Two copper bars carry 40 A each through the wall of an earthed case to a pair of screw clamps. Design what holds and insulates them; 200,000 a year, IP65 at the wall with the installer's boots on the outputs, 500 V test.

- Datum: outer face of the wall, x outward, z from the mounting plane, y from the middle; mm.
- Bars: 6.7 × 2 at y ±6, z 13 to 15, ending at x 32.4. Inside, from x −14, they are 9 wide.
- Wall opening: 23.1 × 6.1, centred at z 14. Behind it, bosses for the lid's screws reach in to x −12.5. A board with its top at z 12 starts at x −13.3.
- Fixing: M3 threads at y ±6, z 21.3. The sponge seal, 2 thick, wants pressing to 1.35.
- Clamp cages: 10.5 wide, x 19.4 to 32.4, z 9.2 to 24.7 when shut; they drop 5.6. M5 screws at x 26.7, heads resting at z 27, turned at 3 N·m.
- A cover, 26 × 28 inside, slides on, ends at x 24 and must stay on.

Water and 500 V both look for a path along the bars, so I mould PBT-GF30 V0 directly round them. It does not bond to copper, and a hairline gap can open along the bars, so the boots must keep water jets off that seam.

A spigot sheathes the bars to x −14. It starts 4.6 mm high and tapers by 1.8° above and below, since at full height it would hit the board. At its tip 0.8 mm of plastic remains over the copper. Three stops, 1.35 mm high, bear on the wall and set the seal's squeeze.

Outside, a floor and side walls guide the cages with about 0.1 mm of play and take the driver's torque. A 1.6 mm barrier between the poles runs 3.5 mm past the bars' ends, where loose strands could meet. The deck under the screw heads lies free, about 0.6 mm below the heads and 0.5 mm above the shut cages, so no clamping force enters the plastic.

A 0.4 mm barb below holds the cover. The mould parts at the flange and pulls along the bars; one slide forms the screw holes, another the barb. To open, the steel round the spigot must pass the bars' inner ends, which measure 21 mm across. With 1.8° on its sides too, the spigot's tip would be only 20.6 mm wide, and the steel would catch the copper by about 0.2 mm a side. So the sides taper by only 0.5°, which leaves the tip 21.3 mm wide.

CAD program (FreeCAD, mm):

```python
"""Output insulator."""

import math

import FreeCAD as App
import Part
from FreeCAD import Vector

HEIGHT = 36
PAD_TOP = 31
BOARD_TOP = 12
NUT_H = 1
FOAM_FITTED = 1.35
OUT_POLE = 6
PLASTIC = 2
MOULD_DRAFT = 0.5
ROOT_R = 0.5
COVER, COVER_END, COVER_WALL, COVER_BARB = dict(width=29, height=31, z=16, above=4, below=1.5), 24, 1.5, 0.4
BACK = FOAM_FITTED + PLASTIC
OUT_BAR_T, OUT_BAR_W, OUT_EYE_W, OUT_EYE_END = 2, 6.7, 9, -24.5
OUT_BAR_Z = BOARD_TOP + NUT_H
OUT_SCREW_X = 26.7
OUT_SCREW_L = 12
DECK_HOLE = 5.2
DECK_W = 23.5
DECK_T = 1.5
BARRIER_T = 1.6
OUT_HEAD_Z = OUT_BAR_Z + OUT_BAR_T + OUT_SCREW_L
DECK_GAP = 0.4  # the deck lies free between head and cage, so that the screw's force closes in metal
OUT_CAGE = dict(xs=(-7.3, 5.7), width=10.5)
OUT_SPIGOT, OUT_SPIGOT_Z, SPIGOT_L = (21.6, 4.6), OUT_BAR_Z + OUT_BAR_T / 2, 12
OUT_SPIGOT_L, OUT_SPIGOT_DRAFT = SPIGOT_L + 2, 1.8  # it sheathes the bars past the bosses of the lid screws, and tapers above and below to pass over the board's edge
OUT_WALL_Z = 21.3
OUT_SEAL_ZS = (6.5, 19.4)
WALL_HOLE = 3.6


def section(inset, width, height, z, above, below):
    """An upright oblong about height z, with the radii of its corners above and below."""
    return dict(
        width=width - 2 * inset,
        height=height - 2 * inset,
        z=z,
        above=max(above - inset, 0.8),
        below=max(below - inset, 0.8),
    )


def outline(x, y, z, width, height, above, below):
    """The edges of an upright oblong with rounded corners, in order."""
    sides = [Vector(0, 1, 0), Vector(0, 0, 1), Vector(0, -1, 0), Vector(0, 0, -1)]
    arcs = []
    for i, r in enumerate((above, above, below, below)):
        a, b = sides[i], sides[(i + 1) % 4]
        corner = a + b
        centre = Vector(x, y + corner.y * (width / 2 - r), z + corner.z * (height / 2 - r))
        arcs.append(Part.Arc(centre + a * r, centre + corner * (r / math.sqrt(2)), centre + b * r).toShape())
    edges = []
    for arc, following in zip(arcs, arcs[1:] + arcs[:1]):
        line = Part.makeLine(arc.valueAt(arc.LastParameter), following.valueAt(following.FirstParameter))
        edges += [arc, line]
    return edges


def drafted_oblong(x, length, width, height, z, above, below, y=0, taper=MOULD_DRAFT):
    """A rounded oblong that runs from x along the x axis and narrows by the taper; its corners are conical."""
    inset = abs(length) * math.tan(math.radians(taper))
    near = outline(x, y, z, width, height, above, below)
    far = outline(x + length, y, z, width - 2 * inset, height - 2 * inset, above - inset, below - inset)
    faces = [Part.Face(Part.Wire(near)), Part.Face(Part.Wire(far))]
    for e, f in zip(near, far):
        e1, e2 = e.valueAt(e.FirstParameter), e.valueAt(e.LastParameter)
        f1, f2 = f.valueAt(f.FirstParameter), f.valueAt(f.LastParameter)
        if isinstance(e.Curve, Part.Circle):
            faces.append(Part.makeLine(e1, f1).revolve(e.Curve.Center, Vector(1, 0, 0), 90))
        else:
            faces.append(Part.Face(Part.makePolygon([e1, e2, f2, f1, e1])))
    return Part.Solid(Part.Shell(faces))


def drafted_box(x, length, width, height, z, taper=MOULD_DRAFT):
    """A box that runs from x along the x axis and narrows by the taper."""
    inset = abs(length) * math.tan(math.radians(taper))
    w, h = width / 2, height / 2
    box = Part.makeWedge(-w, 0, -h, inset - h, inset - w, w, abs(length), h, h - inset, w - inset)
    box.Placement = App.Placement(
        Vector(x, 0, z), App.Rotation(Vector(0, 0, 1), -90 if length > 0 else 90)
    )
    return box


def both_sides(half):
    return [*[(x, -y) for x, y in half], *half[::-1]]


def make_output_bar():  # its shoulders lie in the end of the spigot
    half = [(OUT_EYE_END, OUT_EYE_W / 2), (-OUT_SPIGOT_L, OUT_EYE_W / 2), (-OUT_SPIGOT_L, OUT_BAR_W / 2), (OUT_SCREW_X + OUT_CAGE["xs"][1], OUT_BAR_W / 2)]
    points = [Vector(x, y, OUT_BAR_Z) for x, y in both_sides(half)]
    bar = Part.Face(Part.makePolygon(points + points[:1])).extrude(Vector(0, 0, OUT_BAR_T))
    return bar.makeFillet(0.5, [e for e in bar.Edges if e.BoundBox.ZLength > OUT_BAR_T / 2])


rear, front = [OUT_SCREW_X + x for x in OUT_CAGE["xs"]]
deck, foot = OUT_HEAD_Z - DECK_GAP, COVER["z"] - COVER["height"] / 2 + COVER_WALL

# flange, which presses the seal
insulator = drafted_oblong(FOAM_FITTED, PLASTIC, **section(0, **COVER))

# three stops bear on the wall when the seal is squeezed
insulator = insulator.fuse(
    drafted_box(FOAM_FITTED, -FOAM_FITTED, COVER["width"] - 3, PLASTIC, OUT_SEAL_ZS[0] - 0.3 - PLASTIC / 2)
)
stop_h = PAD_TOP - OUT_WALL_Z
for y in (-OUT_POLE, OUT_POLE):
    insulator = insulator.fuse(
        drafted_oblong(FOAM_FITTED, -FOAM_FITTED, 7, stop_h, OUT_WALL_Z - 1 + stop_h / 2, 0.5, 0.5, y=y)
    )

# spigot through the wall; its sides taper less, so that the mould passes the bars' inner ends
spigot = drafted_box(
    FOAM_FITTED, -OUT_SPIGOT_L - FOAM_FITTED, OUT_SPIGOT[0], 2 * OUT_SPIGOT[1], OUT_SPIGOT_Z
)
spigot = spigot.common(
    drafted_box(
        FOAM_FITTED,
        -OUT_SPIGOT_L - FOAM_FITTED,
        2 * OUT_SPIGOT[0],
        OUT_SPIGOT[1],
        OUT_SPIGOT_Z,
        taper=OUT_SPIGOT_DRAFT,
    )
)
spigot = spigot.makeFillet(1, [e for e in spigot.Edges if e.BoundBox.XLength > 1])
insulator = insulator.fuse(spigot)

# deck over the cages, with a rib between the screw heads
plate = drafted_box(BACK, front - BACK, DECK_W, DECK_T, deck - DECK_T / 2)
plate = plate.makeChamfer(
    2.2, [e for e in plate.Edges if e.BoundBox.XMin > front - 0.1 and e.BoundBox.ZLength > 0.1]
)
insulator = insulator.fuse(plate)
insulator = insulator.fuse(drafted_box(BACK, front - BACK, 1.8, 2.8, deck))

# barrier between the poles
barrier_h = deck - foot - 1.6
barrier = drafted_box(BACK, front + 3.5 - BACK, BARRIER_T, barrier_h, foot + 0.8 + barrier_h / 2)
barrier = barrier.makeChamfer(
    2.5, [e for e in barrier.Edges if e.BoundBox.XMin > front + 3.4 and e.BoundBox.ZMin > deck - 2]
)
insulator = insulator.fuse(barrier)

# side walls and floor guide the cages and carry the cover
channel = drafted_oblong(
    BACK,
    COVER_END - BACK,
    2 * OUT_POLE + OUT_CAGE["width"] - 0.1,
    HEIGHT,
    foot + 1.6 + HEIGHT / 2,
    0.8,
    0.8,
    taper=-MOULD_DRAFT,
)
walls = drafted_oblong(BACK, COVER_END - BACK, **section(COVER_WALL - 0.1, **COVER)).cut(channel)
insulator = insulator.fuse(walls)

# the bars are embedded as far as the cages
insulator = insulator.fuse(
    drafted_box(BACK, rear - 0.2 - BACK, DECK_W, OUT_SPIGOT[1] + 0.2, OUT_SPIGOT_Z)
).removeSplitter()

# the edges at which the walls stand on the flange, round each pole
roots = App.BoundBox(BACK - 0.01, -DECK_W / 2, foot + 1, BACK + 0.01, DECK_W / 2, deck - 1)
insulator = insulator.makeFillet(ROOT_R, [e for e in insulator.Edges if roots.isInside(e.CenterOfMass)])

# the cover snaps behind this barb
barb = [(0, -COVER_BARB), (0.5, -COVER_BARB), (2.5, 0.3), (2.5, 1.2), (0, 1.2), (0, -COVER_BARB)]
insulator = insulator.fuse(
    Part.Face(Part.makePolygon([Vector(COVER_END + x, -3, foot + z) for x, z in barb])).extrude(Vector(0, 6, 0))
)

# for the wall screws
for y in (-OUT_POLE, OUT_POLE):
    insulator = insulator.cut(
        Part.makeCylinder(WALL_HOLE / 2, BACK, Vector(0, y, OUT_WALL_Z), Vector(1, 0, 0))
    )
for y in (-OUT_POLE, OUT_POLE):
    insulator = insulator.cut(Part.makeCylinder(DECK_HOLE / 2, 2.5, Vector(OUT_SCREW_X, y, deck - 2.5)))
for y in (-OUT_POLE, OUT_POLE):
    insulator = insulator.cut(make_output_bar().translated(Vector(0, y, 0)))

result = insulator.removeSplitter()
Part.show(result)
```
